Close the idler end of a linear axis and take its end loads. Datum: centre of the body's underside at its end face; x across, y outward, z up.

- Body: M4 threads at x ±63, z 8 and 47.5. Its side walls support you from x ±65.5 outward.
- Belt tensioner, inside: M5 threads at x ±14, z 28.3. Pull it outward with up to 1,800 N and lock the setting from outside.
- Buffer posts, inside: 20 mm diameter, M5 threads at x ±45, z 47. A crash pushes each with 3.4 kN.
- Sealing strip: ends at y 6, underside at z 62. Its clamp has three M3 screws, 36 apart, at y 8.
- Moulded cover over everything: M3 screws from both sides at y 6, z 28.3. Inside it is 134.8 wide, from z 2.9 to 62.4 and 26 deep.

Dry, dusty hall; 500 a year.

Two loads size this plate. The belt pulls it inward against the body: 900 N at each draw screw, 51.5 mm from the wall. At 12 mm thickness, with 53 mm of height left beside the hole, that is 36 MPa.

A crash pushes it outward, 3.4 kN at each post, 18 mm from the upper corner screws. Counting only the upper half of the plate gives about 107 MPa, which 6061-T6 carries. Each upper M4 takes about 3.4 kN, within the 5.1 kN proof load of class 8.8.

The plate is milled, 134.4 mm wide and from z 3.2 to 62, so the cover slips over it and the strip lies flat on its top edge. Two 5.5 mm holes pass the draw screws. An M5 thread between them takes a jack screw that pushes the tensioner back and locks it. The threads in the edges are tapped in a jig.

CAD program (build123d, mm):

```python
"""End plate. Here y counts from the middle of its thickness, 6 mm out from the body's end face, and -y is outward."""

from dataclasses import dataclass
from build123d import *

UP = (0, 0, 1)
FRONT = (0, -1, 0)
HANGS = (Align.CENTER, Align.CENTER, Align.MAX)
PITCH = {3: 0.5, 4: 0.7, 5: 0.8, 6: 1}


@dataclass
class Holes:
    """Like holes in the face that looks along `way`. A blind thread's core goes three pitches deeper, or on as a passage."""
    way: tuple
    at: list
    d: float
    depth: float
    kind: str = "drill"  # or tap, ream
    blind: bool = False
    bore: tuple = (0, 0)  # counterbore: diameter, depth
    sink: float = 0
    passage: float = 0  # depth from the face


def pm(half, middle=0):
    return [middle - half, middle + half]


def row(count, step, middle=0):
    return [middle + (k - (count - 1) / 2) * step for k in range(count)]


def grid(*axes):
    xs, ys, zs = (a if isinstance(a, list) else [a] for a in axes)
    return [(x, y, z) for x in xs for y in ys for z in zs]


AXIS_Z = 28.3
STRIP_Z = 62
PLATE_T = 12
END_PLATE_X = 67.2
END_PLATE_Z = 3.2
STRIP_CLAMP, STRIP_BOLT_Y = (11, 1.5), 2  # the screws stand behind the strip's end
BUFFER_X = 45
BUFFER_Z = 47
CORNER_XS = pm(63)
CORNER_ZS = [8, 47.5]
STRIP_BOLTS = Holes(UP, grid(row(3, 36), STRIP_BOLT_Y, STRIP_CLAMP[1]), 3.4, STRIP_CLAMP[1])
STRIP_TAPS = [Holes(UP, [(x, s * y, STRIP_Z) for x, y, _ in STRIP_BOLTS.at], 3, 7, "tap", True) for s in pm(1)]
END_BOLTS = Holes(FRONT, grid(CORNER_XS, -PLATE_T / 2, CORNER_ZS), 4.5, PLATE_T)
DRAW_BOLTS = Holes(FRONT, grid(pm(14), -PLATE_T / 2, AXIS_Z), 5.5, PLATE_T)
JACK_TAP = Holes(FRONT, grid(0, -PLATE_T / 2, AXIS_Z), 5, PLATE_T, "tap")  # its screw pushes against the draw screws, and locks the tensioner from outside
POST_BOLTS = Holes(FRONT, grid(pm(BUFFER_X), -PLATE_T / 2, BUFFER_Z), 5.5, PLATE_T)
END_PLATE_HOLES = [END_BOLTS, DRAW_BOLTS, JACK_TAP, POST_BOLTS, STRIP_TAPS[0],
                   *[Holes((s, 0, 0), grid(s * END_PLATE_X, 0, AXIS_Z), 3, 7, "tap", True) for s in pm(1)]]


def drill(*groups):
    for h in groups:
        with Locations(*[Plane(p, z_dir=h.way) for p in h.at]):
            Cylinder(h.d / 2, h.depth, align=HANGS, mode=Mode.SUBTRACT)
            if h.blind:
                core, more = {"tap": (h.d - PITCH.get(h.d, 0), 3 * PITCH.get(h.d, 0)), "ream": (h.d - 0.2, 1), "drill": (h.d, 0)}[h.kind]
                deep = h.passage or h.depth + more
                Cylinder(core / 2, deep, align=HANGS, mode=Mode.SUBTRACT)
                with Locations((0, 0, -deep)):
                    Cone(0, core / 2, 0.3 * core, align=HANGS, mode=Mode.SUBTRACT)
            if h.bore[0]:
                Cylinder(h.bore[0] / 2, h.bore[1], align=HANGS, mode=Mode.SUBTRACT)
            if h.sink:
                Cone(h.d / 2, h.sink - h.d / 2, h.sink - h.d, mode=Mode.SUBTRACT)


def panel(us, vs, radius=0, mode=Mode.ADD):
    size = abs(us[1] - us[0]), abs(vs[1] - vs[0])
    with Locations((sum(us) / 2, sum(vs) / 2)):
        RectangleRounded(*size, radius, mode=mode) if radius else Rectangle(*size, mode=mode)


with BuildPart() as plate:
    with BuildSketch(Plane.XZ):
        panel(pm(END_PLATE_X), (END_PLATE_Z, STRIP_Z), 4)
    extrude(amount=PLATE_T / 2, both=True)
    drill(*END_PLATE_HOLES)

result = plate.part
```
